At the back of a treadmill prosthesis a pad spreads the heel strike, up to 1,200 N anywhere on its sole, into a leaf spring above. Its top lies against a 2 mm metal plate on a plane that starts 35 mm behind the ankle axis and 5.2 mm above the belt and rises 17° to the rear; along that plane the plate is 37 mm wide up to 20 mm and 53 mm wide from 26 mm on, the leaf covers the middle 27 mm, and two M4 screws come through 21.5 mm from the front, 6.5 mm each side of the middle, ending 5.5 mm below the plane. A 4 mm rubber tread fills the space down to the belt, rope sheaves 21 to 29 mm from the middle swing down close above the plane, and 30 pads are wanted each year.

The foot should land and roll forward smoothly, so the sole is flat in front and turns through a 60 mm radius into a 17° ramp parallel to the top. That gives a wedge only 1.2 mm thick at its nose and 6.4 mm along the ramp. Nothing rises above the top plane, where the sheaves pass.

It is printed in PA12: thirty a year would not pay for a mould, and the shape needs none.

The pad is 54 mm wide for steadiness, twice the leaf's width, and relies on the plate where it stands out. The thin nose could not bear load without that backing, so the outline follows the plate, half a millimetre wider on each side: 38 mm wide up to 20 mm along the plane, and 54 mm wide from 26 mm on. The ramp, on which the heel lands, keeps its full width.

Cutting off only the front corners would leave shoulders behind them that lack that backing and are too weak. Up to 20 mm along the plane they would stand as much as 8.5 mm out beyond the plate, held by 1.2 to 6.1 mm of nylon. 1,200 N in the middle of one, 4.25 mm out, is 5,100 N mm on a section modulus of about 60 mm³: 85 MPa, where printed PA12 breaks at about 48. The tread's designer is asked to give the tread the pad's outline.

The screws end inside the pad. Their nuts sit in hexagonal pockets open to the sole, under 2 mm of nylon, and the tread shuts them in. A first pad should be load-tested.

CAD program (FreeCAD, mm):

```python
"""Heel pad. A low, broad rocker wedge that runs out to a point in front."""

import math
import FreeCAD as App
import Part
from FreeCAD import Vector

HEEL_FRONT, HEEL_NOSE, HEEL_RISE, HEEL_L, HEEL_W = 35, 1.2, 17, 41, 54
HEEL_NOSE_W, HEEL_FLARE = 38, (20, 26)  # along its top, it widens only where the plate does, which backs it
HEEL_BREAK = 53
HEEL_ROCKER = 60
HEEL_RAMP = 25
HEEL_TREAD_T = 4
HEEL_SCREW = (21.5, 6.5)
HEEL_PAD_GRIP = 2
HEEL_NUT_SEAT = 7.3
THREADS = {2: (0.4, 1.6, 2.4), 2.5: (0.45, 2.05, 2.7), 3: (0.5, 2.5, 3.4), 4: (0.7, 3.3, 4.5), 5: (0.8, 4.2, 5.5), 6: (1, 5, 6.6), 8: (1.25, 6.8, 9)}
SIDES = (-1, 1)


def turned(point, angle):
    """A point of a side view, turned about the origin with its rear going down."""
    c, s = math.cos(math.radians(angle)), math.sin(math.radians(angle))
    return (point[0] * c + point[1] * s, point[1] * c - point[0] * s, *point[2:])


def profile(*corners):
    """A closed outline through (x, y) or (x, y, radius) corners."""
    points = [Vector(c[0], c[1], 0) for c in corners]
    bends = []
    for i, (x, y, *radius) in enumerate(corners):
        p = points[i]
        if radius:
            r = radius[0]
            u = (points[i - 1] - p).normalize()
            v = (points[(i + 1) % len(points)] - p).normalize()
            half = u.getAngle(v) / 2
            reach = r / math.tan(half)
            middle = p + (u + v).normalize() * (r / math.sin(half) - r)
            bends.append((p + u * reach, middle, p + v * reach))
        else:
            bends.append((p,))
    edges = []
    for i, bend in enumerate(bends):
        edges.append(Part.LineSegment(bends[i - 1][-1], bend[0]).toShape())
        if len(bend) == 3:
            edges.append(Part.Arc(*bend).toShape())
    return Part.Face(Part.Wire(edges))


def both_sides(*corners):
    """The corners of one half and their mirror images across the x axis."""
    return [*corners, *[(c[0], -c[1], *c[2:]) for c in reversed(corners)]]


def clearance(d):
    return THREADS[d][2] / 2


HEEL_SCREWS = [(HEEL_SCREW[0], s * HEEL_SCREW[1]) for s in SIDES]


def heel_sole(drop):
    """The heel pad's rocker, or a line so far below it, from front to back."""
    x, z = turned((HEEL_RAMP, -drop), -HEEL_RISE)
    return [(HEEL_FRONT, HEEL_TREAD_T - drop), (HEEL_BREAK + drop * math.tan(math.radians(HEEL_RISE / 2)), HEEL_TREAD_T - drop, HEEL_ROCKER + drop), (HEEL_BREAK + x, HEEL_TREAD_T + z)]


def heel_plan(back):
    """The pad seen from above, as far as back; its outline follows the plate's."""
    narrow, wide = [HEEL_FRONT + turned((x, 0), -HEEL_RISE)[0] for x in HEEL_FLARE]
    return both_sides((HEEL_FRONT, HEEL_NOSE_W / 2), (narrow, HEEL_NOSE_W / 2, 3), (wide, HEEL_W / 2, 3), (back, HEEL_W / 2))


HEEL = App.Placement(Vector(HEEL_FRONT, 0, HEEL_TREAD_T + HEEL_NOSE), App.Rotation(Vector(0, 1, 0), -HEEL_RISE))

nose, (long, rise) = HEEL_TREAD_T + HEEL_NOSE, turned((HEEL_L, 0), -HEEL_RISE)
side = profile(*heel_sole(0), (HEEL_FRONT + long, nose + rise), (HEEL_FRONT, nose))
side = side.rotated(Vector(0, 0, 0), Vector(1, 0, 0), 90).translated(Vector(0, HEEL_W / 2, 0))
pad = side.extrude(Vector(0, -HEEL_W, 0))

plan = profile(*heel_plan(HEEL_BREAK + HEEL_L)).translated(Vector(0, 0, -HEEL_L))
pad = pad.common(plan.extrude(Vector(0, 0, 2 * HEEL_L)))

nut_r = HEEL_NUT_SEAT / 2 / math.cos(math.radians(30))
for x, y in HEEL_SCREWS:
    hole = Part.makeCylinder(clearance(4), 2 * HEEL_L, Vector(x, y, -HEEL_L))
    angles = [math.radians(30 + 60 * i) for i in range(6)]
    hexagon = [Vector(x + nut_r * math.cos(a), y + nut_r * math.sin(a), -HEEL_PAD_GRIP) for a in angles]
    seat = Part.Face(Part.makePolygon(hexagon + hexagon[:1])).extrude(Vector(0, 0, -HEEL_RAMP))
    pad = pad.cut(hole.transformed(HEEL.toMatrix()))
    pad = pad.cut(seat.transformed(HEEL.toMatrix()))

result = pad.removeSplitter()
Part.show(result)
```
